One cam closes all three poles of the breaker, in a single turn of a spring-driven camshaft. We make 600 a year.

It sits on a 35 mm shaft with a 10 x 8 mm key, and pushes a 32 mm roller held between levers 22 mm apart. From the camshaft's axis the roller's centre stands at 49.7 mm when open and 117 mm when closed. After an opening stroke it may dip to 43 mm, and the cam must not be hit. Another shaft limits the cam's radius to 103 mm.

The roller presses with up to 1.2 kN before the contacts touch at 102 mm, 4.5 kN just after, and 15.8 kN x 85.5 / 240 = 5.6 kN when closed. At the top a prop needs an estimated 8 ms to swing in, while the shaft turns at about 3,700° per second. The roller must then settle 0.9 mm onto the prop without a blow, and the cam must run clear for the next opening. It is greased, for 10,000 operations.

The roller's load almost quadruples when the contacts touch, so the profile changes there. A steep ramp covers the light part of the stroke. From about 101 mm a flatter flank takes over, an arc of 61 mm radius about a point 40 mm off the axis, which lifts ever more slowly as the load grows.

The top is a true arc of 101 mm radius over 44°. At 3,700° per second it lasts 12 ms, against the 8 ms the prop needs; both are to be tested. A rounded fall then lowers the roller by up to 2.5 mm, so it lands on the prop before the edge drops away. At the roller's deepest dip the 24 mm base stays 3 mm clear of it, and the ramp 2 mm.

The cam is 16 mm wide. On the fall, of 48 mm radius, the pressure reaches 0.418 x √(5,600 x 210,000 / (16 x 12)) = 1,030 MPa, hence case-hardened 16MnCr5. The profile is milled from a laser-cut blank. The keyway points into the lobe, which leaves 6.5 mm of wall round the base.

The model, in CadQuery:

```python
"""Cam."""

import math
import cadquery as cq


def polar(centre, radius, angle):
    return (centre[0] + radius * math.cos(math.radians(angle)), centre[1] + radius * math.sin(math.radians(angle)))


def heading(a, b):
    return math.degrees(math.atan2(b[1] - a[1], b[0] - a[0]))


def arcsin(ratio):
    return math.degrees(math.asin(ratio))


def arc(centre, radius, start, sweep):
    """The middle and end points of an arc."""
    return polar(centre, radius, start + sweep / 2), polar(centre, radius, start + sweep)


ZERO = (0, 0)
TIGHT = 0.03
MAIN, CAM = (-85, 468), (-108, 196)
SHAFT_D = 35
SWING = 17
CAM_ARM = (240, -86.5)
CAM_ROLLER_CLOSED = polar(MAIN, CAM_ARM[0], CAM_ARM[1] + SWING)
ROLLER_D = 32
CAM_WIDE, CAM_BASE, CAM_OFFSET, CAM_FLANK, CAM_RAMP_R = 16, 24, 40, 65, 30
CAM_DWELL, CAM_FALL, CAM_FALL_R, CAM_ROOT_R = 44, 24, 48, 6
CAM_PEAK = math.dist(CAM, CAM_ROLLER_CLOSED) - ROLLER_D / 2
CAM_KEY = dict(wide=10, top=20.8, corner=0.5)

flank_centre, flank_r = (CAM_OFFSET, 0), CAM_PEAK - CAM_OFFSET
ramp_centre = polar(flank_centre, flank_r - CAM_RAMP_R, -CAM_FLANK)
reach, from_base, from_ramp = math.hypot(*ramp_centre), CAM_BASE + CAM_ROOT_R, CAM_RAMP_R + CAM_ROOT_R
root_angle = heading(ZERO, ramp_centre) - 90 + arcsin((reach ** 2 + from_base ** 2 - from_ramp ** 2) / (2 * reach * from_base))
ramp_start = heading(ramp_centre, polar(ZERO, from_base, root_angle))

fall_centre = polar(ZERO, CAM_PEAK - CAM_FALL_R, CAM_DWELL)
fall = arc(fall_centre, CAM_FALL_R, CAM_DWELL, CAM_FALL)
drop = heading(ZERO, fall[1])
# The root fillet touches the radial drop and the base circle
drop_end = math.sqrt(from_base ** 2 - CAM_ROOT_R ** 2)
base_start = drop + arcsin(CAM_ROOT_R / from_base)

profile = (
    cq.Workplane("XY")
    .moveTo(CAM_PEAK, 0)
    .threePointArc(*arc(ZERO, CAM_PEAK, 0, CAM_DWELL))
    .threePointArc(*fall)
    .lineTo(*polar(ZERO, drop_end, drop))
    .radiusArc(polar(ZERO, CAM_BASE, base_start), CAM_ROOT_R)
    .threePointArc(*arc(ZERO, CAM_BASE, base_start, (root_angle - base_start) % 360))
    .radiusArc(polar(ramp_centre, CAM_RAMP_R, ramp_start), CAM_ROOT_R)
    .threePointArc(*arc(ramp_centre, CAM_RAMP_R, ramp_start, (-CAM_FLANK - ramp_start) % 360))
    .threePointArc(*arc(flank_centre, flank_r, -CAM_FLANK, CAM_FLANK))
    .close()
)

keyway = (
    cq.Workplane("XY")
    .center(CAM_KEY["top"] / 2, 0)
    .box(CAM_KEY["top"], CAM_KEY["wide"], 2 * CAM_WIDE)
    .edges("|Z")
    .fillet(CAM_KEY["corner"])
)

result = (
    profile.extrude(CAM_WIDE / 2, both=True)
    .faces(">Z")
    .workplane(origin=(0, 0, 0))
    .hole(SHAFT_D + TIGHT)
    .cut(keyway)
)
```
